Subject: body of a driven roller, 240 a year.

A pallet vehicle has a deck of six rollers, 142.9 mm apart. Each has a steel hub in either end, and the hubs hold the bearings, 1,254 mm apart; they will be turned to suit your part. Their shoulders are 1,208 mm apart.

Pallets of 1,000 kg roll across. They bear on three runner boards: one at the roller's middle, the others 350 mm to either side. For a moment a single roller can carry the whole pallet.

Taking the deck's centre plane as datum, two neighbouring rollers have their axes at 71.4 and 214.3 mm. A stop hook rises between them and fills the space from 120 to 165 mm, so keep clear of it. Dry indoor air, wooden pallets, some dirt.

The hook limits the diameter. From the axis at 71.4 mm to the hook at 120 mm there is 48.6 mm, so a standard 88.9 mm tube leaves 4 mm, and the next roller has slightly more.

Strength is checked with the whole pallet on one roller. Each end carries 4.9 kN, and the bending at the middle is 4.9 kN x 627 mm - 3.3 kN x 350 mm = 1.9 kNm. With a 3 mm wall the section modulus is 16,800 mm³, so the stress is about 115 MPa. S235 takes that with a factor of two.

The tube is sawn to 1,208 mm with square ends, against which the hubs' shoulders sit for welding. It needs no other machining. Zinc plating follows once the hubs are in, so the welds are covered as well. Paint would soon be rubbed off by the runner boards.

The model, in CadQuery:

```python
"""Roller tube, along Z from one end. The origin is on the tube's own axis, not in the deck's centre plane."""

import cadquery as cq

roller_d = 88.9
roller_wall = 3
beam_t = 30
drive_y, idler_y = -770, 570  # outer faces of the two beams that carry the rollers' shafts
shaft_l, shaft_gap = idler_y - drive_y - 2 * beam_t, 6
hub_lip = 4
drive_lip = 52
roller_l = shaft_l - 2 * shaft_gap - drive_lip - 2 * hub_lip


def make_roller_tube():
    return (
        cq.Workplane("XY")
        .circle(roller_d / 2)
        .circle(roller_d / 2 - roller_wall)
        .extrude(roller_l)
    )


result = make_roller_tube()
```
